- Needed: 1,300 a year, for the sprung levers of an outdoor pipe scanner.
- The pin is the pivot of a forked plastic lever and the fixed anchor of its torsion spring.
- Datum: the lever's middle plane. A metal lug, 5 mm wide with a 4 mm reamed hole, lies on it and holds the pin still. An M3 thread in the lug reaches the pin at this plane.
- The lever's cheeks turn on the pin and reach 6 mm to each side.
- The spring lies outside one cheek, 7.3 to 14.2 mm from the plane. Its coils are 7.6 mm inside. Its 1.2 mm tang points inward across the axis, 13.6 mm from the plane. At the right preload the tang lies in line with the M3 thread.
- Torque from the spring: up to 0.18 N m.
- Every spring must get the same preload without measuring, and a fitter must be able to wind it up by hand.
- Magnetic sensors work about 100 mm away.

Pivot and spring anchor become one turned piece in 303 stainless, which cuts freely, resists rust and is only faintly magnetic.

The shank is 3.98 mm, a close fit in the reamed lug, and 12 mm long, so it ends just inside the far cheek. The head is 6 mm across and 10 mm long. It passes through the coils with 0.8 mm to spare all round and keeps them in line.

A slot 2 mm wide and 4 mm deep in the head's end takes the tang. It also takes a flat key, with which the fitter winds the spring.

A flat on the shank, 0.5 mm deep and centred 6.1 mm from the head, lies under the lug's set screw. The pin is wound until the screw finds the flat, so slot and flat, at right angles to each other, fix the preload. The flat is only 3.4 mm long, so its ends also keep the pin from sliding out.

The part in build123d (millimetres):

```python
"""Lever pin. Its head stands on z = 0, and the lever's middle plane is at z = -6.1. Its flat looks toward +x, and its slot runs square to the flat."""

from build123d import *

LEAD_IN = 0.4
SLIP = 0.02  # play of a locating fit, off the shaft
LEVER_W = 12
PIN_D, PIN_L, PIN_HEAD_D, PIN_HEAD_L, PIN_SLOT, PIN_SLOT_DEPTH = 4, 12, 6, 10, 2, 4  # the slot takes the spring's tang and a flat key
PIN_FLAT, PIN_FLAT_L, PIN_HEAD_Y = 0.5, 3.4, LEVER_W / 2 + 0.1  # the set screw's flat fixes the preload and keeps the pin in


def rod(d, start, end, at=(0, 0, 0), along=(0, 0, 1), mode=Mode.ADD):
    """A round feature between two distances along an axis."""
    with Locations(Plane(at, z_dir=along).offset(start)):
        Cylinder(d / 2, end - start, align=(Align.CENTER, Align.CENTER, Align.MIN), mode=mode)


def block(x, y, z, mode=Mode.ADD):
    """A box between two values on each axis."""
    with Locations((min(x), min(y), min(z))):
        Box(abs(x[1] - x[0]), abs(y[1] - y[0]), abs(z[1] - z[0]), align=(Align.MIN,) * 3, mode=mode)


def ends(part, size=LEAD_IN):
    """Breaks the outer edge at both ends of a turned piece."""
    faces = part.faces().filter_by(Plane.XY).sort_by(Axis.Z)
    chamfer([*faces[0].outer_wire().edges(), *faces[-1].outer_wire().edges()], size)


with BuildPart() as pin:
    rod(PIN_HEAD_D, 0, PIN_HEAD_L)
    rod(PIN_D - SLIP, -PIN_L, 0)
    ends(pin)
    with BuildSketch(Plane.YZ):
        with Locations((0, PIN_HEAD_L)):
            SlotOverall(2 * PIN_SLOT_DEPTH, PIN_SLOT, rotation=90)
    extrude(amount=PIN_HEAD_D, both=True, mode=Mode.SUBTRACT)
    block((PIN_D / 2 - PIN_FLAT, PIN_D), (-PIN_D, PIN_D), (-PIN_HEAD_Y - PIN_FLAT_L / 2, -PIN_HEAD_Y + PIN_FLAT_L / 2), Mode.SUBTRACT)

result = pin.part
```
